The load pallet has two rectangular rings of beams, one on top of the other, and this beam closes a ring at each end. The ring is 3,400 mm wide outside. Its side beams are hollow sections 200 mm wide and 240 mm high with 10 mm walls; they end in 45° cuts that yours must match. A vehicle passes beneath, so nothing may hang below the side beams, and the deck sheet lies flush on top. The payload stands further in, and none of it rests on this beam. Its job is to keep the ring square when the pallet is slung or pushed. The pallet waits in halls and yards, where water must not get inside the beams. We need 40 a year.

Matching the side beams settles most of this part. With the same 200 x 240 x 10 mm hollow section, the two 45° faces meet wall to wall all round. The corner can then be welded over its full outline, which makes it stiff against racking and shuts water out without end caps.

The beam is S355 like its neighbours, sawn from stock tube. It measures 3,400 mm along the outer face, 3,200 mm along the middle and 3,000 mm along the inner face. The two cuts mirror each other, so the piece can be turned over and fits either end.

A thinner wall would carry what little load there is, but it would leave a step inside the mitre and a weaker weld root. There are no holes or brackets; paint goes on after welding.

The model, in build123d:

```python
"""Pallet end beam."""

from build123d import *

PALLET_L = 9000
PALLET_W = 3400
TUNNEL_Z = 830
TUBE_WALL, RING_WALL, TUBE_R = 8, 10, 16  # the beams that carry the bollards are thicker
BEAM, UPPER_BEAM, LEG = (200, 240), (200, 220), 200
FOOT_PLATE_T = 12
UPPER_L = 8480
UPPER_W = 2980


def tube_section(w, h, wall):
    with BuildSketch(Plane.YZ) as section:
        RectangleRounded(w, h, TUBE_R)
        RectangleRounded(w - 2 * wall, h - 2 * wall, TUBE_R - wall, mode=Mode.SUBTRACT)
    return section.sketch


def tube(section, length, mitred):
    """A mitred tube has its length along its middle, and its long side toward +y."""
    with BuildPart() as cut:
        extrude(tube_section(*section), length / 2 + section[0], both=True)
        for s in (-1, 1):
            split(bisect_by=Plane((s * length / 2, 0, 0), z_dir=(s, -(s in mitred), 0)), keep=Keep.BOTTOM)
    return cut.part


TUBES = {  # section with its wall, length, mitred ends. The saw takes 6 m, so the long beams are butt welded from halves
    "side beam": ((*BEAM, RING_WALL), (PALLET_L - BEAM[0]) / 2, (1,)),
    "end beam": ((*BEAM, RING_WALL), PALLET_W - BEAM[0], (-1, 1)),
    "cross beam": ((*BEAM, TUBE_WALL), PALLET_W - 2 * BEAM[0], ()),
    "leg": ((LEG, LEG, TUBE_WALL), TUNNEL_Z - FOOT_PLATE_T, ()),
    "upper side beam": ((*UPPER_BEAM, TUBE_WALL), (UPPER_L - UPPER_BEAM[0]) / 2, (1,)),
    "upper end beam": ((*UPPER_BEAM, TUBE_WALL), UPPER_W - UPPER_BEAM[0], (-1, 1)),
    "upper centre beam": ((*UPPER_BEAM, TUBE_WALL), UPPER_L / 2 - UPPER_BEAM[0], ()),
    "upper cross beam": ((*UPPER_BEAM, TUBE_WALL), (UPPER_W - 3 * UPPER_BEAM[0]) / 2, ()),
}

result = tube(*TUBES['end beam'])
```
